- Presses the end of a toothed belt into a grooved clamp so that the teeth cannot climb out.
- Belt: 25 mm wide, 5 mm pitch, with steel cords. Its smooth back stands 0.5 mm above the clamp's side lips.
- Clamp: 50 mm along the belt, 41 mm across, with four M4 threads at 30 × 33 mm, centred.
- The belt pulls with up to 1870 N. Each screw is tightened to about 1 kN.
- The cover comes off whenever the belt is changed.
- Indoor use on a moving arm; 600 a year.

Ten teeth share the pull, 187 N each, as long as they stay down in their grooves. The cover only has to stay flat while four screws outside the belt pull it onto the belt's back.

Those screws bend it across the belt. With 2 kN on each side at 16.5 mm from the middle, and the belt pushing back over its 25 mm, the moment is 2000 × (16.5 - 6.25) = 20.5 N m. A plate 50 mm long and 4.76 mm thick then sees 20 500 / (50 × 4.76² / 6) = 109 MPa, under half the yield of S235. At half that thickness it would yield.

The shape is a plain rectangle of 50 × 44 mm with 2 mm corners and four 4.5 mm holes, so it is laser-cut in one pass and blackened. The underside is flat and rests on the belt alone, since the lips lie 0.5 mm lower.

The model, in CadQuery:

```python
"""Clamp cover 25."""

import cadquery as cq

CLEAR = {4: 4.5}  # ISO 273, medium
BELT_25 = dict(back=1.7, clamp=(50, 41), screws=(30, 33))
CLAMP_COVER_T = 4.76

belt = BELT_25
t = CLAMP_COVER_T

cover = (
    cq.Workplane("XY", origin=(0, 0, belt["back"]))
    .box(belt["clamp"][0], belt["clamp"][1] + 3, t, centered=(True, True, False))
    .edges("|Z")
    .fillet(2)
    .faces(">Z")
    .workplane(origin=(0, 0, 0))
    .rarray(*belt["screws"], 2, 2)
    .hole(CLEAR[4])
)

result = cover
```
